Eighteen of these work in each excavator pump, 21,600 a year. Each slides in a bronze-lined cylinder and pushes on a bronze shoe through a ball joint. Heights are from the cylinder's floor.

- Cylinder: 24 mm bore, 70 mm deep.
- The ball's centre travels from 76.2 to 103.8 mm.
- Shoe socket: 19.06 mm across. Its lip closes round the ball 4.5 mm below the centre, where it is 8.4 mm from the shoe's axis. The shoe tilts 16 degrees.
- The shoe has a 4 mm hole at the crown of its socket and needs cylinder oil there.
- Load at 343 bar: 15.5 kN along the piston and 4.45 kN sideways at the ball.
- No separate seals; the fit must hold the oil.

The fit is the seal, so the piston is nitriding steel, turned, hardened and ground to 23.96 mm, 0.04 mm under the bore.

It reaches 75 mm below the ball's centre. At the bottom of the stroke that leaves 1.2 mm over the floor; at the top, 41 mm is still guided.

The neck is a compromise. At 12.6 mm it lets the shoe swing 20 degrees before the lip touches, against the 16 needed. At its foot, 11 mm below the ball's centre, thrust gives 138 MPa and the side force 252 MPa, about 390 MPa together.

A 10 mm bore, 56 deep, lightens the piston and brings oil most of the way. A 4 mm drilling carries it on through the neck to a small flat on top of the ball.

The model, in OpenSCAD:

```openscad
// Piston, ball up. Heights here are from the ball's centre, not from the cylinder's floor.

$fn = 96;

PLAY = 0.04;
PISTON_D = 24;
PISTON_L = 84;
BALL_R = 9.5;
BALL_TOP = 9;
NECK_R = 6.3;

PISTON_END = BALL_TOP - PISTON_L;
PISTON_R = (PISTON_D - PLAY) / 2;

eps = 0.01;

// Points on an arc about the origin, from angle a to angle b.
function arc(r, a, b, steps = 48) =
    [for (i = [0:steps]) let (t = a + (b - a) * i / steps) r * [cos(t), sin(t)]];

PISTON = concat(
    arc(BALL_R, asin(BALL_TOP / BALL_R), -acos(NECK_R / BALL_R)),
    [
        [NECK_R, -11],
        [PISTON_R, -15],
        [PISTON_R, PISTON_END + 0.5],
        [PISTON_R - 0.5, PISTON_END]
    ]
);

module turned(points) {
    rotate_extrude() polygon(points);
}

module piston_holes() {
    translate([0, 0, PISTON_END - eps])
        cylinder(d = 10, h = 56 + eps);

    // oil to the shoe
    translate([0, 0, BALL_TOP - 29])
        cylinder(d = 4, h = 29 + eps);
}

module piston() {
    difference() {
        turned(concat([[0, BALL_TOP]], PISTON, [[0, PISTON_END]]));
        piston_holes();
    }
}

piston();
```
